One insulating shaft turns the three blade pairs of a 12 kV switch through two 60° steps, in SF6 at 0.4 bar gauge, with 75 kV impulse between phases. From the middle of three poles 210 mm apart, a steel drive sleeve, 36 mm hexagon with corners turned to Ø40, reaches from 272 to 330 mm in front, where its cross hole at 323 mm must stay open, and a Ø15.9 journal from 309.5 to 330.5 mm behind. Each pair has two blades, 160 x 28 x 5 mm, 8 mm apart, with 1.1 mm of float each way and M6 screws 38.5 mm either side of the axis; seen from the front they lie 60° anticlockwise from the cross hole, fixed contacts leave a radius of 60 mm at the poles and 90 mm between, stopping blows reach an estimated 300 N m, and 1,800 are made a year.

The shaft joins three live phases, so it is epoxy, cast by pressure gelation round the steel sleeve. The sleeve takes the blows: 300 N m on the loaded halves of its six flats, over 41 mm, presses the resin with about 32 MPa. A Ø62 boss leaves at least 11 mm of resin round it, and starts behind the cross hole.

The shaft is Ø44. At each pole it grows to a 64 x 52 mm hub, because the blades' window is 28.4 mm wide; this leaves walls of 11.8 mm beside it, where Ø44 would leave 7.8 mm. The 20.2 mm high window and a 5.8 mm web give the blades 1.1 mm each way. The web, 70.6 mm long, fits between the screws and keeps the pair from sliding out.

The resin is brittle, and the stopping blows can start cracks at sharp inside corners. So the hubs' roots on the shaft have radii of 3 mm and the windows' corners 1 mm, and the web's ends are rounded where they stand out of the hub. The blades' designer is asked for 1 mm chamfers on all their long edges: with sharp edges, the windows' corners would take up to 1 mm of the 1.1 mm float.

The mould parts square to the blades, and without draft the hubs, windows and webs would bind in it. Their faces along the blades have 0.5° outward from the axis, and the hubs' faces toward the barriers are cones of 1°. The sizes above hold at the axis; at their ends the walls are 11.2 mm and the web 5.2 mm thick. The open blades can thus rock 0.5° on the web, 0.7 mm at their tips, which the bevelled edges of the fixed contacts take up.

Halfway between poles stand Ø110 barriers. Each adds about 57 mm to the surface path between phases: 2 x 33 mm of flanks and 5 mm of rim, less the 10 mm of shaft that it covers and 4 mm at its rounded corners.

The rear end stays 3 mm clear of the journal's shoulder.

The model, in build123d:

```python
"""Rotor. About z, which points at the operator; the origin is the middle pole, the blades lie along x."""

import math
from build123d import *

DEPTH = 840
AXIS_Z = 1190
POLE_PITCH = 210
MIDDLE = DEPTH / 2
POLES = (MIDDLE - POLE_PITCH, MIDDLE, MIDDLE + POLE_PITCH)
END_PLAY = 0.2
KEY_W, KEY_DEEP = 4, 1.5  # the groove in the sleeve, which the resin keys into
BARREL_R = 4
CONTACT_T = 8
GLAND_L = 90
STUB_D = 16
STUB_L = 21
ROTOR_Y, ROTOR_D, ROTOR_HUB, BARRIER_D, ROTOR_BOSS = (103, 747.5), 44, (64, 52, 40), 110, (62, 55)
SLEEVE_Y, SLEEVE_HEX, SLEEVE_D, SLEEVE_KEYS = (GLAND_L + END_PLAY, 148), 36, 40, (32,)  # the steel sleeve in the rotor: a blow of 300 N m presses the resin with 32 MPa
BLADE_L, BLADE_W, BLADE_T, BLADE_SCREW, BLADE_HOLE = 160, 28, 5, 38.5, 6.2
BLADE_FOLLOW = 1.1  # each blade can follow a worn or displaced contact so far, inward or outward
HUB_ROOT, WINDOW_ROOT, ROTOR_DRAFT = 3, 1, 0.5  # radii that keep blows from cracking the resin; the draft along the blades, from the axis outward
STEP = 60  # from closed to open, and from open to earthed
CUT = Mode.SUBTRACT


def level(z):
    """Sketch plane x, y; it extrudes upward."""
    return Plane.XY.offset(z)


def outline(points, mode=Mode.ADD):
    """A polygon in the open sketch; a third number rounds that corner."""
    corners = []
    for before, here, after in zip([points[-1], *points[:-1]], points, [*points[1:], points[0]]):
        at, r = Vector(*here[:2]), here[2] if len(here) > 2 else 0
        u, v = (Vector(*before[:2]) - at).normalized(), (Vector(*after[:2]) - at).normalized()
        half = math.acos(u.dot(v)) / 2 if r else 0
        corners.append((at + u * (r / math.tan(half)), at + (u + v).normalized() * (r / math.sin(half) - r), at + v * (r / math.tan(half))) if r else (at,))
    with BuildLine() as edge:
        for corner, following in zip(corners, [*corners[1:], corners[0]]):
            if len(corner) == 3:
                ThreePointArc(*corner)
            if (corner[-1] - following[0]).length > 1e-6:
                Line(corner[-1], following[0])
    make_face(edge.edges(), mode=mode)


def circles(points, d, mode=CUT):
    with Locations(*points):
        Circle(d / 2, mode=mode)


def drill(plane, points, d, depth, mode=CUT):
    with BuildSketch(plane) as spots:
        circles(points, d, Mode.ADD)
    extrude(spots.sketch, depth, mode=mode)


def bore(d, z):
    drill(level(z[0]), [(0, 0)], d, z[1] - z[0])


def hexagon(flats, z, rotation=0, mode=Mode.ADD):
    with BuildSketch(level(z[0])) as shape:
        RegularPolygon(flats / 2, 6, major_radius=False, rotation=rotation)
    extrude(shape.sketch, z[1] - z[0], mode=mode)


def lathe(profile):
    """Revolves a profile of (radius, z) about z."""
    with BuildSketch(Plane.XZ) as half:
        outline(profile)
    revolve(half.sketch, Axis.Z)


def stepped(start, *steps, hole=0):
    """A turned piece from z = start; each step is a diameter and the z at which it ends."""
    profile, z = [(hole / 2, start)], start
    for d, end in steps:
        profile += [(d / 2, z), (d / 2, end)]
        z = end
    lathe([*profile, (hole / 2, z)])


def sleeve_body():
    """Hexagon bar with its corners turned off, and a groove that the resin keys into."""
    long = SLEEVE_Y[1] - SLEEVE_Y[0]
    with BuildPart() as sleeve:
        stepped(0, (SLEEVE_D, SLEEVE_KEYS[0]), (SLEEVE_HEX - 2 * KEY_DEEP, SLEEVE_KEYS[0] + KEY_W), (SLEEVE_D, long))
        fillet(sleeve.edges().group_by(Axis.Z)[-1], BARREL_R)
        hexagon(SLEEVE_HEX, (0, long), mode=Mode.INTERSECT)
    return sleeve.part


UP = Rot(0, 0, 0)
FRONT = Rot(90, 0, 0)
BACK = Rot(-90, 0, 0)
CENTRE = (0, 0)


def at(x, y, z, way=UP):
    return Pos(x, y, z) * way


def on_switch(x, y, z, way=UP):
    return at(x, y, AXIS_Z + z, way)


def on_drive(point, out, angle=0):
    return on_switch(point[0], -out, point[1], FRONT) * Rot(0, 0, angle)


ROTOR = on_drive(CENTRE, -MIDDLE, 90 - 2 * STEP)
SLEEVE = on_switch(0, SLEEVE_Y[0], 0, BACK)

front, back, poles = MIDDLE - ROTOR_Y[0], MIDDLE - ROTOR_Y[1], [(0, 0, MIDDLE - y) for y in POLES]
with BuildPart() as rotor:
    profile = [(0, back), (ROTOR_D / 2, back)]
    (long, wide, high), lean = ROTOR_HUB, ROTOR_HUB[0] / 2 * math.tan(math.radians(ROTOR_DRAFT))
    for n in range(-2, 3):  # barriers between the phases, and at the poles discs for the hubs, whose flanks lean 1 degree
        z, (foot, rim, foot_r, rim_r) = n * POLE_PITCH / 2, (5, 2.5, 4, 2) if n % 2 else (high / 2, high / 2 - 0.6, HUB_ROOT, 0)
        profile += [(ROTOR_D / 2, z - foot, foot_r), (BARRIER_D / 2, z - rim, rim_r), (BARRIER_D / 2, z + rim, rim_r), (ROTOR_D / 2, z + foot, foot_r)]
    r, root = ROTOR_BOSS[0] / 2, front - ROTOR_BOSS[1]
    lathe([*profile, (ROTOR_D / 2, root + ROTOR_D / 2 - r, 8), (r, root, 8), (r, front, 3), (0, front)])
    for _, _, z in poles:
        with BuildSketch(level(z)):  # what lies outside the hub is cut off its disc
            Circle(BARRIER_D)
            outline([(long / 2, wide / 2 - lean, 8), (0, wide / 2), (-long / 2, wide / 2 - lean, 8),
                     (-long / 2, lean - wide / 2, 8), (0, -wide / 2), (long / 2, lean - wide / 2, 8)], CUT)
        extrude(amount=high, both=True, mode=CUT)
        with BuildSketch(level(z)):
            Ellipse(BLADE_SCREW - (BLADE_HOLE + END_PLAY) / 2, wide / 2 - 1)
        extrude(amount=CONTACT_T / 2 - BLADE_FOLLOW, both=True)  # the open blades rest on this web, between their screws
        for u in (-1, 1):  # the window's two halves, one for each blade, leave the web between them
            with BuildSketch(Plane.YZ):
                with Locations((0, z + u * (CONTACT_T + BLADE_T) / 2)):
                    RectangleRounded(BLADE_W + 0.4, BLADE_T + 2 * BLADE_FOLLOW, WINDOW_ROOT)
            extrude(amount=BLADE_L / 2, both=True, taper=-ROTOR_DRAFT, mode=CUT)
    add(ROTOR.inverse() * SLEEVE * sleeve_body(), mode=CUT)
    bore(STUB_D, (back, back + STUB_L + 1))

result = rotor.part
```
